Crop spray is broken into drops by two discs of equal size, stacked on a motor shaft that turns at up to 12,000 rpm. The shaft is 6 mm in diameter with a flat 2.4 mm from its axis; a shoulder 8 mm across sits above the stack and an M4 nut below, with 8 mm between them for both discs. Liquid, up to 6 L/min, falls onto the upper disc from a 4.5 mm port 6.6 mm off the axis, and half of it must reach the lower one. The motor can give 0.17 N m continuously. The liquid is farm chemicals in water, sometimes gritty. Each drone uses four discs: 80,000 a year.

I mould it in acetal: light, dimensionally steady when wet, and resistant to most sprays, though not to strong acids.

The diameter is a bargain between fine drops and torque. At 68 mm the rim moves at 43 m/s, and flinging off 0.1 kg/s takes 0.1 × 0.034 × 43 = 0.15 N m, inside the motor's 0.17.

The plate is 1.6 mm thick. Eighteen radial vanes, 1.8 mm high, start 16 mm from the axis and stop just short of the rim; they bring the liquid up to speed instead of letting it slip. Eight 4 mm holes near the upper disc's hub, on a 10 mm radius, let part of the flow through to the lower disc. Seen from the axis they span 8 × 2 × asin(2/10) = 185° of 360°, so about half of the liquid that runs outward meets a hole; with four it would be a quarter. How evenly it splits must be tested.

The hub is 4 mm high, so two discs fill the 8 mm and leave 0.6 mm over the lower vanes. Its bore has a flat that drives it. The lower disc has no holes. The flat sets both discs at the same angle, so holes in it would lie straight under the upper ones. The port's jet reaches 6.6 + 2.25 = 8.85 mm from the axis and the upper holes begin at 8 mm, so the jet's edge could fall through both discs unbroken.

Both discs come from one mould, 40,000 of each a year; for the lower one, the eight hole pins are exchanged for blanks. They are alike in all else, so the order matters: the disc with holes goes on top, against the shoulder. The other way round, the lower disc would stay dry. So it would with two discs without holes. Seen from below, the first disc fitted must therefore show its eight holes, and the full stack none.

The model, in CadQuery:

```python
"""Atomizer discs, upper and lower. One of each is stacked; the vanes fling the liquid off the rim."""

from math import sqrt
import cadquery as cq

DISC_D = 68
DISC_H = 4

DISC_SHAFT, DISC_FLAT = 6, 2.4

boss = cq.Workplane("XY", origin=(0, 0, 1)).circle(11 / 2).extrude(DISC_H - 1, taper=1)

vane_start, vane_end = 16, DISC_D / 2 - 0.5
vanes = (
    cq.Workplane("XY", origin=(0, 0, 1.6))
    .polarArray((vane_start + vane_end) / 2, 0, 360, 18)
    .rect(vane_end - vane_start, 1)
    .extrude(1.8, taper=1)
)

bore_r = (DISC_SHAFT + 0.05) / 2
flat_x = DISC_FLAT + 0.02
flat_y = sqrt(bore_r**2 - flat_x**2)
bore = (
    cq.Workplane("XY", origin=(0, 0, -1))
    .moveTo(flat_x, -flat_y)
    .lineTo(flat_x, flat_y)
    .threePointArc((-bore_r, 0), (flat_x, -flat_y))
    .close()
    .extrude(DISC_H + 2)
)

lower = cq.Workplane("XY").circle(DISC_D / 2).extrude(1.6).union(boss).union(vanes).cut(bore)

# only the upper disc lets liquid through
holes = cq.Workplane("XY", origin=(0, 0, -5)).polarArray(10, 45, 360, 8).circle(2).extrude(10)
upper = lower.cut(holes)

result = upper  # the lower disc is lower
```
